Job: give a rubber lip seal something to run on. The seal keeps gear grease away from the motor in a robot's wrist drive, and the shaft beneath it turns at up to 4,000 rpm.

Measure from the rear face of the gear's wave generator, toward the motor. The shaft is 25.01 mm across here. Its keyway ends 0.2 mm in front of that face. The seal is made for a 28 mm track and lies between 0.8 and 4.8 mm. At 7.3 mm starts a ball bearing, 25 × 32 × 4, whose inner ring is 27.8 across; only that ring turns with the shaft. The wave generator has no other stop toward the motor. The seal is pushed on toward the motor, over the front end. No grease may creep along the shaft. Each arm has two such drives; we build 600 arms a year.

At 4,000 rpm the lip sees π × 0.028 × 67 = 5.9 m/s. A soft shaft would wear a groove, and hardening the whole shaft for one narrow track is wasteful. So the track is a separate ring of 100Cr6, turned from tube, hardened, then ground inside and outside.

The bore is 24.98, a press of 0.03 on the shaft. The ring starts behind the keyway, so its whole bore seals and grease can't pass beneath. The outside is 27.96, which leaves a wall of 1.5.

It is 7.3 long and fills the space between wave generator and bearing, so it also serves as the generator's stop. At the front a slope 1 mm long and 0.4 high leads the lip on without cutting it. At the rear a 0.4 chamfer brings the end face down to 27.2, so it touches only the bearing's inner ring.

The model, in build123d:

```python
"""Wrist seal sleeve. The wave generator's rear face, from which the job measures, lies at z = -43.2; the motor is toward -z."""

import math
from build123d import *

EDGE = 0.3  # broken edges of turned pieces
CAST_FILLET = 2.5
SLIP = 0.04  # play of a pilot, off the shaft
SEAT_PLAY = 0.15  # of a drive in its housing
TIGHT = 0.01  # a bearing seat on a turning shaft, k5
SLEEVE_PRESS = 0.03  # of a seal sleeve on its shaft
SPIGOT = 2.5
LIP = 1  # shoulders beside the rotor's bearings
NOSE_WEB = 3  # of a rotor shaft, between its seal's bore and its circlip's groove
SPRING_HEIGHT = 1.5  # wave spring as fitted
SHIM = 0.8  # under each encoder ring; picked from 0.3 to 1.3 in steps of 0.1, one sheet or two, to set the air between ring and encoder chip
BOARD = 1.6
STANDOFF = 10
CLAMP = 1.5
WASHER = 0.5


class Module:
    """The sizes of one two-axis module. Its two drives are alike.

    In a module, barrel A carries the cap and opens toward +y, barrel B opens toward -z.
    In a drive, z = 0 is the output face, and depths run from there into the housing.
    clock: length of the dowel that clocks a drive, and its reach into the housing. Seals: bore, outside, width.
    x_ring: the joint seal's AS568 number, bore and section. x_groove: diameter and width of its groove. recess_blends: at the rim and the floor of the cap's recess.
    spring: waves, free height, newtons. reader: the output's encoder chip, its pole width and the step between its two tracks. output_pairs: the pole pairs of its master track.
    laminate: the drive board's thickness. deck: its back, along the cap's axis. ear: from and to which radius, and how wide, the heat plate lies on the housing.
    bridge: x and y of a motor socket, and the pitch of its three rows of transistors. way_round: where the leads pass the board's edge.
    """

    def __init__(self, **sizes):
        vars(self).update(sizes)
        self.mouth_a, self.mouth_b = self.seam_a - self.band, self.seam_b - self.band
        self.output_a, self.output_b = self.seam_a + self.nose, self.seam_b + self.nose
        self.rim_d = self.body - SEAT_PLAY
        self.spline_rear = self.output_width + self.cup
        self.spline_front = self.spline_rear - self.spline_width
        self.casing_front = self.spline_rear + self.plate
        self.seat = self.casing_front + self.flange
        self.plate_front, self.plate_floor = self.spline_rear - SPIGOT, self.spline_rear + 0.5
        self.front_bearing = self.plate_floor + self.cam_seal[2] + LIP + SPRING_HEIGHT
        self.stack_front = self.casing_front + SPIGOT + 1 + self.winding
        self.stack_rear = self.stack_front + self.stack
        self.floor = self.stack_rear + self.winding + 1
        self.rear_bearing = self.floor + LIP
        self.casing_rear = self.rear_bearing + self.bearing[2]
        self.brake_rear = self.casing_rear + self.brake_width
        self.shaft_front, self.shaft_rear = self.spline_front - math.ceil(self.clip[2]) - NOSE_WEB - self.tube_seal[2], self.brake_rear + 4.5
        self.cam_rear = self.spline_rear - 0.3
        self.support_rear = self.shaft_rear - 0.5 - SHIM
        self.support_front = self.support_rear - self.tube_bearing[2]
        self.tube_rear = self.shaft_rear + 3.7
        self.board_front = self.brake_rear + STANDOFF
        self.board_rear = self.board_front + BOARD
        self.clamp_rear = self.board_rear + WASHER + CLAMP
        self.key_depths = (self.spline_front + 1 + self.key[1] / 2, self.casing_rear + 1 + self.key[1] / 2)


WRIST = Module(
    name="Wrist", barrel=87, belly=92, band=10, seam_a=70, seam_b=111, wall=4, blend=8,
    rim_y=-29, rim_slant=34, cap_tilt=2, cap_face=67, cap_top=76, cap_round=5, cap_wall=2.5, recess=(57, 51, 3), recess_blends=(4, 1),
    cap_screw=3, cap_circle=73, notches=(59, 53, 58),
    short_inset=2.5,
    cover=(84, 13), cover_y=117, opening=58, cover_circle=68,
    nose=24, body=79, circle=72, screws=12, screw=3, mount_length=60, tie_length=50, boss=9, pilot=64, clock=(24, 5.5),  # drive
    output=52, output_width=14.5, outer_front=4, link_circle=41, link_screws=8, link_screw=4, link_length=12, web=5, dowel=3, dowel_length=8,
    gear=20, ratio=160, pitch_d=50.8, cup=29, spline_width=7.5, hub=(34, 5), hub_circle=26, hub_screws=10, hub_screw=4, hub_length=10,
    plate=3.5, flange=7.5, casing=64, stator=60, stack=10, winding=4.5, air=43, rotor=33, slots=18, lead_r=28, lead=1.7,
    bearing=(25, 32, 4), tube_bearing=(15, 21, 4), shaft_bore=17.5, abutment=(28, 29.5), key=(2, 6), clip=(1.2, 23.9, 1.3), tube_bore=11.5, tube_flange=(30, 5), tube_circle=24, tube_length=10,
    cam_seal=(28, 35, 4), tube_seal=(17, 23, 3), spring=(4, 2.1, 60), x_ring=("042", 82.27, 1.78), x_groove=(81.9, 2.4), reader=("iC-MU", 1.28, 3.6), output_pairs=32, output_ring=29, pole_pairs=45,
    brake=50, brake_width=11, brake_circle=44, small=2.5, brake_length=12, post_circle=45, encoder_board=52,
    drive_board=61, laminate=BOARD, deck=36, heat_plate=4, ear=(30, 38.5, 13), ear_angle=-35, ear_screw=10, bridge=(22.5, 7, 8), board_holes=[(0, 11), (19.5, -13.5), (-19.5, -13.5)], way_round=35,
    rated=49, peak=92, speed=150, motor_torque=0.5, motor_rpm=4000, motor_amps=5.5, brake_torque=0.8, brake_watts=7, plug=15)


def broken(corners, edge=EDGE):
    """A lathe profile (diameter, z) as (radius, z), with every square outside corner chamfered."""
    points = [Vector(d / 2, z) for d, z in corners]
    sense = sum(a.cross(b).Z for a, b in zip(points, points[1:] + points[:1]))
    out = []
    for before, here, after in zip(points[-1:] + points, points, points[1:] + points[:1]):
        a, b = here - before, after - here
        if a.normalized().cross(b.normalized()).Z * math.copysign(1, sense) > 0.99 and min(a.length, b.length) > 2.2 * edge and here.X > 0:
            out += [here - a.normalized() * edge, here + b.normalized() * edge]
        else:
            out.append(here)
    return [(p.X, p.Y) for p in out]


def turned(corners, edge=EDGE, rounds=()):
    """The solid that a lathe profile sweeps about z; rounds: the corners that take a casting's fillet."""
    with BuildPart() as piece:
        with BuildSketch(Plane.XZ) as profile:
            with BuildLine():
                Polyline(broken(corners, edge) if edge else [(d / 2, z) for d, z in corners], close=True)
            make_face()
            if rounds:
                fillet([profile.vertices().sort_by_distance((corners[k][0] / 2, corners[k][1]))[0] for k in rounds], CAST_FILLET)
        revolve(profile.sketch, axis=Axis.Z)
    return piece.part


def seal_sleeve_profile(m):
    """The hard, ground track of the gear's lip seal. It is pressed on behind the key, so that no grease passes under it, and is the wave generator's rear stop."""
    bore, d, front, rear = m.bearing[0] + TIGHT - SLEEVE_PRESS, m.cam_seal[0] - SLIP, -m.cam_rear, -m.front_bearing
    edge = max(m.cam_seal[0] - m.abutment[0], 0.8) / 2  # it bears on the bearing's inner ring alone
    return [(bore, front), (d - 0.8, front), (d, front - 1), (d, rear + edge), (d - 2 * edge, rear), (bore, rear)]


m = WRIST

result = turned(seal_sleeve_profile(m))
```
